In a tyre gripper, two aluminium hubs slide together and spread the gripping arms. An air cylinder moves the upper hub; this part makes the lower one follow.

- The hubs' facing surfaces must stay 460 mm apart and parallel.
- Each hub is of 6061-T6, 20 mm thick with an 11 mm hole on the axis. An M10 stud comes through the upper one and stands out 15 mm; the lower one is held by an M10 screw, class 12.9, that stands out 18 mm.
- Between them the part passes a fixed hub through a 22 mm hole, and travels 50 mm without touching it.
- The load is 1,870 N at most, pushing or pulling, many times an hour.
- Dry, with rubber dust.
- One for each gripper, 100 grippers a year.

The part is a spacer that both pushes and pulls, so it has square ends that bear on the hubs and a thread in each. It is 20 mm ground shafting, faced to 460 mm and tapped M10, 20 mm deep, in its soft core. The stud and the screw both fit that depth.

A diameter of 20 mm leaves 1 mm all round in the 22 mm hole. Bought shafting comes straight and to size, so only the ends need work. Its hard skin isn't needed, since nothing slides on it.

The rod's own strength is no issue. The rod would buckle at about π² × 210,000 × 7,854 / 460² = 77 kN, against 1.87 kN. The end face, less the hub's hole and its own broken edge, has 194 mm², so the load adds 9.6 MPa to the screw's clamping pressure on the aluminium. That pressure needs care: at the full 83 N m of its class the screw clamps with about 51 kN, or 263 MPa, and 6061-T6 may yield at 240 MPa. So it is tightened to 30 N m only. It then clamps with about 18 kN, still over nine times the load, and the aluminium bears 93 + 9.6 = 103 MPa.

The model, in build123d:

```python
"""Tie rod."""

import math
from typing import NamedTuple
from build123d import *

X, Y, Z = Vector(1, 0, 0), Vector(0, 1, 0), Vector(0, 0, 1)
PITCH = {3: 0.5, 4: 0.7, 5: 0.8, 6: 1, 8: 1.25, 10: 1.5, 12: 1.75, 16: 2, 20: 2.5}


class Holes(NamedTuple):
    """Like holes, with their mouths at `at` on a face that looks along `way`."""
    at: list
    way: Vector
    d: float
    depth: float
    kind: str = "drill"  # drill, tap, ream, or flat for a counterbore
    through: bool = True
    fine: float = 0  # pitch of a fine thread
    runout: float = 2  # drilled beyond a blind reamed hole

    @property
    def pitch(self):
        return self.fine or PITCH[self.d]

    @property
    def pilot(self):
        return round(self.d - self.pitch + 0.01, 1) if self.kind == "tap" else self.d - 0.3 * (self.kind == "ream")

    @property
    def pilot_depth(self):
        return self.depth + (0 if self.through else 3 * self.pitch if self.kind == "tap" else self.runout * (self.kind == "ream"))


class Seat(NamedTuple):
    """A round machined face or bore: its floor lies at `at`, it rises `up` along `way`, and the casting has a hole of `cored` there."""
    name: str
    at: tuple
    way: Vector
    d: float
    up: float
    cored: float = 0
    mouth: float = 0  # height of a fitting bore's chamfered mouth over the floor


class Flat(NamedTuple):
    """A machined face with a rectangular outline and corners of radius r."""
    name: str
    at: tuple
    way: Vector
    size: tuple
    up: float
    r: float = 32


class Round(NamedTuple):
    """A turned piece along z, from `start`: steps of (diameter, length) outside and inside."""
    outside: list
    inside: list = []
    start: float = 0
    grooves: list = []  # (root diameter, from z, width)

    @property
    def end(self):
        return self.start + sum(length for _, length in self.outside)


class Gear(NamedTuple):
    """A spur gear: teeth from z = `at` over `width`, with a hub of `hub` over the rest of its length."""
    module: float
    teeth: int
    at: float
    width: float
    length: float
    hub: float
    bore: float
    key: float = 6


def face_at(at, way):
    return Plane(at, x_dir=Y if abs(way.X) > 0.99 else X - way * way.X, z_dir=way)


def tapped(at, way, d, depth):
    return Holes(at, way, d, depth, "tap", False)


BREAK = 0.4
LEAD_IN = 0.8
TIGHT = 0.02  # bearing seats in aluminium and the keyways of shafts are so much under size
KEYS = {6: (6, 18, 3.5, 2.8), 8: (7, 18, 4, 3.3), 10: (8, 40, 5, 3.3)}  # DIN 6885 B by width: height, length, depth in the shaft, depth in the hub
CROSS_PINION = Gear(2, 32, 6, 14, 20, 29, 20)
ROD_D = 20
HUB_T = 20
FIXED_HUBS = (-360, -840)
TIE_ROD_L = FIXED_HUBS[0] - FIXED_HUBS[1] - HUB_T


def corners(points):
    """For each corner (x, y) or (x, y, radius) of an outline: the point, or the start, middle and end of its arc."""
    out = []
    for before, here, after in zip(points[-1:] + points[:-1], points, points[1:] + points[:1]):
        p = Vector(*here[:2])
        if len(here) == 2:
            out.append([p])
            continue
        a, b = (Vector(*before[:2]) - p).normalized(), (Vector(*after[:2]) - p).normalized()
        half = math.acos(a.dot(b)) / 2
        run = here[2] / math.tan(half)
        out.append([p + a * run, p + (a + b).normalized() * here[2] * (1 / math.sin(half) - 1), p + b * run])
    return out


def outline(points):
    spans, sides = corners(points), []
    for here, after in zip(spans, spans[1:] + spans[:1]):
        if len(here) == 3:
            sides.append(Edge.make_three_point_arc(*here))
        if (after[0] - here[-1]).length > 1e-6:
            sides.append(Edge.make_line(here[-1], after[0]))
    return Face(Wire(sides)) if Face(Wire(sides)).normal_at().Z > 0 else outline(points[::-1])


def oblong(x0, x1, y0, y1, r):
    return [(x0, y0, r), (x1, y0, r), (x1, y1, r), (x0, y1, r)]


def pad(points, plane, start, end, draft=0.0, mode=Mode.ADD):
    """Extrudes an outline between two heights over a plane; it narrows by `draft` on its way."""
    sketch = plane.offset(start) * outline(points)
    extrude(sketch if end > start else -sketch, abs(end - start), taper=draft, mode=mode)


def spin(points, at=(0, 0, 0), way=Z, mode=Mode.ADD):
    """Revolves an outline of (radius, height) about the axis through `at`."""
    plane = face_at(at, way)
    section = Plane(at, x_dir=plane.x_dir, z_dir=-plane.y_dir) * outline(points)
    revolve(section, Axis(at, way), mode=mode)


def machine(cuts):
    for cut in cuts.values() if isinstance(cuts, dict) else cuts:
        if isinstance(cut, Flat):
            w, h = cut.size
            pad(oblong(-w / 2, w / 2, -h / 2, h / 2, cut.r), face_at(cut.at, cut.way), 0, cut.up + 1, mode=Mode.SUBTRACT)
        elif isinstance(cut, Seat):
            r, top = cut.d / 2, cut.up + 1
            wall = [(r, cut.mouth - LEAD_IN), (r + LEAD_IN, cut.mouth), (r + LEAD_IN, top)] if cut.mouth else [(r, top)]
            spin([(0, 0), (r, 0), *wall, (0, top)], cut.at, cut.way, Mode.SUBTRACT)
        else:
            r, core = cut.d / 2, cut.pilot / 2
            if cut.kind == "flat" or cut.through:
                floor = [(0, -cut.depth - 0.5 * (cut.kind != "flat")), (r, -cut.depth - 0.5 * (cut.kind != "flat"))]
            else:
                floor = [(0, -cut.pilot_depth - core * math.tan(math.radians(31))), (core, -cut.pilot_depth), (core, -cut.depth), (r, -cut.depth)]
            hole = Solid.revolve(Plane.XZ * outline([*floor, (r, 0.5), (0, 0.5)]), 360, Axis.Z)
            add([face_at(p, cut.way).location * hole for p in cut.at], mode=Mode.SUBTRACT)


def contour(steps, start, side):
    """(radius, z) along a stepped outside (side 1) or bore (side -1), each outer edge broken."""
    points, z = [], start
    for k, (d, length) in enumerate(steps):
        for end, other in ((0, k - 1), (1, k + 1)):
            free = d and (not 0 <= other < len(steps) or side * (d - steps[other][0]) > 0)
            edge = [(d / 2 - side * BREAK, z + end * length), (d / 2, z + end * length + (-BREAK if end else BREAK))] if free else [(d / 2, z + end * length)]
            points += edge[::-1] if end else edge
        z += length
    return points


def turn(piece):
    bore = contour(piece.inside or [(0, piece.end - piece.start)], piece.start, -1)
    spin(contour(piece.outside, piece.start, 1) + bore[::-1])
    for root, z, width in piece.grooves:
        spin([(root / 2, z), (root / 2 + 4, z), (root / 2 + 4, z + width), (root / 2, z + width)], mode=Mode.SUBTRACT)


def hoop(inside, outside, z0, z1, mode=Mode.ADD):
    spin([(inside / 2, z0), (outside / 2, z0), (outside / 2, z1), (inside / 2, z1)], mode=mode)


def bore_groove(root, z, width):
    hoop(root - 8, root, z, z + width, Mode.SUBTRACT)


def key_plane(d, z, width):
    """The floor of a shaft's keyway, which looks along +x."""
    return Plane((d / 2 - KEYS[width][2], 0, z), x_dir=Z, z_dir=X)


def shaft_keyway(d, z, width=6):
    """Its round ends lie beyond the key, which bears over its whole length."""
    half, end = (width - TIGHT) / 2, (KEYS[width][1] + width) / 2
    pad(oblong(-end, end, -half, half, half), key_plane(d, z, width), 0, KEYS[width][2] + 0.2, mode=Mode.SUBTRACT)


def end_thread(z, way, d=8, depth=16):
    return tapped([(0, 0, z)], way, d, depth)


def make_turned(piece, cuts=(), keys=(), hub=CROSS_PINION, inside_groove=None):
    """`hub` is a gear that the keys fit."""
    with BuildPart() as part:
        turn(piece)
        for z in keys:
            shaft_keyway(hub.bore, z, hub.key)
        if inside_groove:
            bore_groove(*inside_groove)
        machine(cuts)
    return part.part


def rod_threads(length):
    return [end_thread(0, -Z, 10, 20), end_thread(length, Z, 10, 20)]


length = TIE_ROD_L

result = make_turned(Round([(ROD_D, length)]), rod_threads(length))
```
